Under the chassis of a floor-scrubbing robot, a pair of hangers carries the fixed ends of the links that lower the brush deck, ahead of them, and the squeegee, behind. Each is welded into a slot 36.3 mm long and 8.3 mm wide in the 8 mm chassis plate, against the slot's inner side, and holds four 10 mm pins, 14 mm ahead of and behind the slot's middle, 45 and 90 mm below the plate's underside; the pins of the two hangers must line up. The tools drag on each hanger with up to 90 N sideways at the lower pins, or 240 N fore and aft at the floor, 205 mm below the plate, splashed by water and detergent, and 3,000 hangers are needed a year.

One flat plate can serve both lifts, since their pivots are only 28 mm apart. It is laser cut from 4 mm S235, 60 mm wide, and powder coated with the frame.

Sideways drag is the hard case, because the plate is thin that way: 90 N × 90 mm / (60 × 4²/6) = 51 MPa at the weld. Fore and aft it is 240 N × 205 mm / (4 × 60²/6) = 21 MPa.

A 36 mm tab rises 6 mm into the slot. It sets the hanger's place along the robot, and ends 2 mm below the plate's top, so nothing stands proud there. The shoulders beside it rest on the plate's underside and set the height.

The laser cuts the pin holes to 9 mm. They are finished to 10.1 mm, as drawn, only after welding and coating, through both hangers from the side; powder in a finished hole would take up the pin's 0.1 mm of play. Cut to size beforehand, they would go out of line as the welds shrink, and the links would bind. Finishing leaves the holes bare, so they are coated with waterproof grease against rust before the pins go in.

The model, in FreeCAD:

```python
"""Link hanger, with its pin holes as finished. x runs along the robot from the slot's middle; y is the height above the floor, so the chassis plate's underside lies at y = 205."""

import FreeCAD as App
import Part
from FreeCAD import Vector

CHASSIS_Z = 205
TAB_LONG = 36
TAB_HIGH = 6
LINK_T = 4
LINK_Z = (135, 180)
PIN_D = 10
LINK_RISE = 20  # the raised links slope up from the hangers, so that they lie near level at work
HANGER_PITCH = 28


def both_sides(points):
    """A whole outline from its half on +x."""
    return points + [(-x, y) for x, y in reversed(points) if x]


half = HANGER_PITCH / 2 + 16
bottom = LINK_Z[0] - LINK_RISE - 16
points = both_sides([(half, bottom), (half, CHASSIS_Z), (TAB_LONG / 2, CHASSIS_Z), (TAB_LONG / 2, CHASSIS_Z + TAB_HIGH)])
outline = Part.makePolygon([Vector(x, y, 0) for x, y in points + points[:1]])
hanger = Part.Face(outline).extrude(Vector(0, 0, LINK_T))

corners = [
    e for e in hanger.Edges
    if abs(e.CenterOfMass.y - bottom) < 0.01 and abs(e.CenterOfMass.z - LINK_T / 2) < 0.01
]
hanger = hanger.makeFillet(10, corners)

holes = [
    Part.makeCylinder((PIN_D + 0.1) / 2, LINK_T + 2, Vector(side * HANGER_PITCH / 2, z - LINK_RISE, -1))
    for z in LINK_Z
    for side in (1, -1)
]
hanger = hanger.cut(holes)

result = hanger
Part.show(result)
```
